- The hub on which one link of a vineyard tractor's tool lift swings, 30° in all and slowly.
- It turns on a fixed steel pin of 24.94, between two frame walls 188 apart.
- Datum: the middle between the walls. The link's two side plates, 10 thick, have their inner faces 56 to each side. Each ends in a round eye of R48 about the pin, and is welded to this part.
- Bearings: wrapped bushes, 25 bore, 28 outside, 25 long.
- Load when a blade hits a stone: 10 kN across the pin. The blade pulls off to one side, so one end may carry 14 kN.
- Mud and washing; no regular greasing.
- Needed: 240 a year.

With the load pulling to one side, the bushes belong as far apart as the walls allow. The sleeve is therefore 187 long, which leaves 0.5 to each wall, and has a bush at each very end. The worst one carries 14,000 / (25 × 25) = 22 MPa, light duty for a slow composite bush.

It is turned from thick S355 tube, 45 outside, which welds readily to the link plates. Each end is faced and has a finished seat of 28, 25 deep, with a 0.5 lead-in for pressing. Between the seats the bore is 26, clear of the pin, so only the seats need accuracy. The wall over a seat is 8.5.

The seats begin 68.5 from the middle, outboard of the plates, whose outer faces are at 66. That does not clear the welds: a fillet of 5 on an outer face reaches 71, over the seat's inner end, and can draw the bore in by more than the 0.02 that a press seat allows. The seats are therefore bored to 27 at first, and both to 28 H7 in one setting after welding, before the bushes go in.

CAD program (build123d, mm):

```python
"""Link sleeve, along z from one end at z = 0. The middle between the walls is at z = 93.5. The seats are drawn as finished after welding."""

from build123d import *

WALL = 3
POD_IN = 375
HOOD_OUT = 580
TUNNEL_T = 2
FRAME_IN = POD_IN + TUNNEL_T
SPINE_T = 6
SPINE_X = HOOD_OUT - WALL - SPINE_T
BAY_X = FRAME_IN + SPINE_T
SLEEVE_D = 45
PIVOT_BUSH = (25, 28, 25)  # ISO 3547 wrapped bush


def outline(points):
    """A face from corners (x, y) or (x, y, radius)."""
    if sum(a[0] * b[1] - a[1] * b[0] for a, b in zip(points, [*points[1:], points[0]])) < 0:
        points = points[::-1]
    with BuildSketch() as sketch:
        Polygon(*[p[:2] for p in points], align=None)
        for x, y, radius in (p for p in points if len(p) > 2):
            fillet(sketch.vertices().sort_by_distance((x, y, 0))[0], radius)
    return sketch.sketch


def turned(profile):
    """A round piece about z, from corners (radius, z)."""
    with BuildPart() as part:
        with BuildSketch(Plane.XZ):
            add(outline(profile))
        revolve(axis=Axis.Z)
    return part.part


BAY_W = SPINE_X - BAY_X
LINK_SLEEVE_L = BAY_W - 1
length = LINK_SLEEVE_L

r, seat, depth = SLEEVE_D / 2, PIVOT_BUSH[1] / 2, PIVOT_BUSH[2]
half = [(13, depth), (seat, depth), (seat, 0.5), (seat + 0.5, 0), (r - 1, 0), (r, 1)]

result = turned(half + [(x, length - z) for x, z in reversed(half)])
```
